Two resistor elements stand side by side, and their upper ends must be joined electrically for good, at some 300 °C, with 8 A rms and 47 A in short pulses. Each offers a flat steel tag 12 mm wide; the tags' facing sides are 64 mm apart, give or take 1.3 mm with the girth of the fired tubes, and their tips reach 47 mm forward of the elements' axes. Clamp nuts on the same faces take up the first 31 mm, and an earthed cover lies 77 mm forward of the axes. One is needed per resistor, 2,000 a year.

Hot screwed joints loosen and oxidise, so this is a strip for spot welding. A U, 64 mm wide outside, goes between the two tags. Each tag may stand 0.65 mm nearer or farther, so each element is first turned about its own axis, by 1° at most, until its tag meets the leg. That leaves a taper of 0.2 mm over the lap, which the welding tongs pinch shut.

Its legs lap the tags by 11 mm, from the tips back to 36 mm, which stays 5 mm clear of the nuts. The cross-piece stands 3 mm beyond the tips. The outside bend radius is 1.8 mm, so the curve ends before the tag begins and the whole lap is flat. That still leaves 27 mm to the cover.

Stainless 304, 0.8 × 12 mm, gives 9.6 mm². The pulse is 47 / 9.6 = 4.9 A/mm², and at 8 A the strip adds about half a watt. Laser cutting and two bends need no tool of their own, which suits 2,000 a year.

CAD program (CadQuery, mm):

```python
"""Link. Welded to the tags of the upper bands, it puts the two windings in series.

The origin lies midway between the tags, level with their tips, 47 mm forward of the elements' axes; +Y points forward.
"""

import cadquery as cq

T, BEND_R = 0.8, 1  # sheet and inside radius
TUBE_PITCH = 70
BAND_W = 12
BAND_T = 1.5
BAND_GAP = 3  # between the two ends of a tight clamp band, the longer of which is the tag: 1.7 to 4.3, as a fired tube strays by 1%
TAG_LAP, LINK_REACH = 11, 3  # the link laps the tag and turns beyond its tip
EAR_X = BAND_GAP / 2 + BAND_T
LINK_W = TUBE_PITCH - 2 * EAR_X

w = LINK_W / 2
link = (
    cq.Workplane("XY")
    .polyline(
        [
            (w, -TAG_LAP),
            (w, LINK_REACH),
            (-w, LINK_REACH),
            (-w, -TAG_LAP),
            (-w + T, -TAG_LAP),
            (-w + T, LINK_REACH - T),
            (w - T, LINK_REACH - T),
            (w - T, -TAG_LAP),
        ]
    )
    .close()
    .extrude(BAND_W / 2, both=True)
)
link = link.edges("|Z and >>Y[-2]").fillet(BEND_R)  # inside of the bends
link = link.edges("|Z and >Y").fillet(BEND_R + T)  # outside of the bends

result = link
```
